If someone trips over a toaster's cord, the pull must stop at the base and never reach the terminals. This part presses the cord down inside the base.

Requirements, with heights from the tops of two bosses:
- The bosses are 6.2 mm across, 16 mm apart, with pilot holes for 2.9 x 9.5 mm tapping screws whose heads are 5.5 mm across.
- The cord, 6.5 mm in diameter, passes midway between them over a rib 1.8 mm wide whose top is 5.0 mm down.
- It must hold against a 60 N pull without cutting the sheath.
- It lies close to mains wiring, in a warm base.
- On one side a metal floor begins 14 mm from the cord's centre line.
- Yearly quantity: 200,000.

A plain bar across the two bosses is enough, because the rib below already does the biting. With the bar's flat underside on the boss tops, the 6.5 mm cord is squeezed to 5.0 mm. The bosses set that squeeze, so a heavy hand on the screwdriver cannot crush the sheath.

The bar is moulded in PBT-GF30 V0, which insulates and stays stiff when warm. It measures 25 x 10 x 3.5 mm with round corners, so it ends 12.5 mm from the cord's centre and clears the metal floor.

Each 3.4 mm screw hole has a recess 6 mm across and 1.1 mm deep for the head. The 2.4 mm left under the head lets 7.1 mm of the screw enter the boss. Both holes are formed by straight pins, so a simple two-plate mould makes it.

The 60 N pull has to be tested on real cord.

CAD program (CadQuery, mm):

```python
"""Cord clamp."""

import cadquery as cq

WALL = 2.4
CLAMP_T = 3.5
CLAMP_PITCH = 16
CLEAR = 3.4

# A rounded plate, narrowing upwards with a degree of draft
outline = cq.Sketch().rect(CLAMP_PITCH + 9, 10).vertices().fillet(4)
clamp = cq.Workplane("XY").placeSketch(outline).extrude(CLAMP_T, taper=1)

# A counterbored screw hole, with a degree of draft from each face to WALL
hole = (
    cq.Workplane("XZ")
    .polyline(
        [
            (0, 0),
            (CLEAR / 2 + WALL / 60, 0),
            (CLEAR / 2, WALL),
            (6 / 2, WALL),
            (6 / 2 + (CLAMP_T - WALL) / 60, CLAMP_T),
            (0, CLAMP_T),
        ]
    )
    .close()
    .revolve(360, (0, 0, 0), (0, 1, 0))
)

for x in (-CLAMP_PITCH / 2, CLAMP_PITCH / 2):
    clamp = clamp.cut(hole.translate((x, 0, 0)))

result = clamp
```
